- A lidar looks out of a slot round one end of a robot. This part closes the back of that slot, so that door links and leads behind it stay hidden and untouched.
- It stands upright across the robot at x 78. Datum: the robot's middle, z from the floor.
- Deck below: top at z 242.7, edges at y ±186. On the left (+y) a notch for leads cuts it back to y 158 where the wall stands.
- On the lidar's side, a plastic shell covers the deck up to z 252 and ends 5 short of the wall.
- Two brackets on the deck, behind the wall, each with an M4 nut: at y ±40, z 251.7.
- Beside the deck, a plastic ledge at z 215, from y ±211 outward.
- Floor plate above: underside at z 305.
- Side skins turn inward as far as y ±210, just ahead of it on the lidar's side.
- A rod 2.5 in diameter must reach a door link behind it at y -36, z 292.5, when a door drive is dead.
- It lies in the lidar's view, so it should reflect little.
- No load. 1,000 a year.

It only has to fill an outline, so it is flat 1.52 mm aluminium, laser-cut, with no bends. Powder coating in black keeps the lidar's reflections down.

The outline follows the neighbours with small gaps: 3 under the floor plate, 4 over the deck and 3 beside it. Two legs reach down past the deck's edges, to close the corners there; they end 1 above the ledge's level and 2 inside its edge. At the deck's notch on the left, an opening 31 wide stays under the wall, but the shell in front hides it and leaves no room for a finger. The width of 418 stops 1 short of the skins' inner edges on each side, so the skins, which come down later, pass it without scraping.

Two holes of 4.5, at y ±40 and 9 above the deck, hold it to brackets on the deck. The 3 mm hole at y -36 puts the rod in line with the link. Sheet this thin lets it tilt by about 15 degrees, so it has to be held level and square to the wall.

The model, in CadQuery:

```python
"""Slot wall. Closes the back of the lidar slot; x across the robot from its middle, y up from the floor, z = 0 on the face toward the lidar."""

import cadquery as cq

SHEET = 1.52
PLATE = 4.76
HEAVY_PLATE = 7.94
CLEAR = {3: 3.4, 4: 4.5, 5: 5.5, 6: 6.6}  # clearance holes by thread
SIDES = (-1, 1)  # right, left
CORNER = 50
WRAP = (-203, 135, 210, 50, CORNER)
CREASE_Z = 215
CASTOR_H = 100
COLUMN_L = 130
CASTOR_TOP = CASTOR_H + HEAVY_PLATE
DECK_Z = CASTOR_TOP + COLUMN_L
DECK_TOP = DECK_Z + PLATE
DECK = (-210, 210, 186, 45, 45)
SLOT_WALL_Y = 40
FLOOR_Z = 305
ANGLE_HOLE = 9
THROW = 36
UNLOCK_D = 3
UNLOCK_Z = 12.5


half, deck = WRAP[2] - 1, DECK[2] + 3
outline = [(-half, CREASE_Z + 1), (-deck, CREASE_Z + 1), (-deck, DECK_TOP + 4), (deck, DECK_TOP + 4), (deck, CREASE_Z + 1), (half, CREASE_Z + 1), (half, FLOOR_Z - 3), (-half, FLOOR_Z - 3)]
top = cq.Workplane("XY", origin=(0, 0, SHEET))
wall = (
    cq.Workplane("XY")
    .polyline(outline)
    .close()
    .extrude(SHEET)
    .edges("|Z")
    .fillet(2)
    .copyWorkplane(top)
    .pushPoints([(side * SLOT_WALL_Y, DECK_TOP + ANGLE_HOLE) for side in SIDES])
    .hole(CLEAR[4])
    .copyWorkplane(top)
    .pushPoints([(-THROW, FLOOR_Z - UNLOCK_Z)])
    .hole(UNLOCK_D)
)

result = wall
```
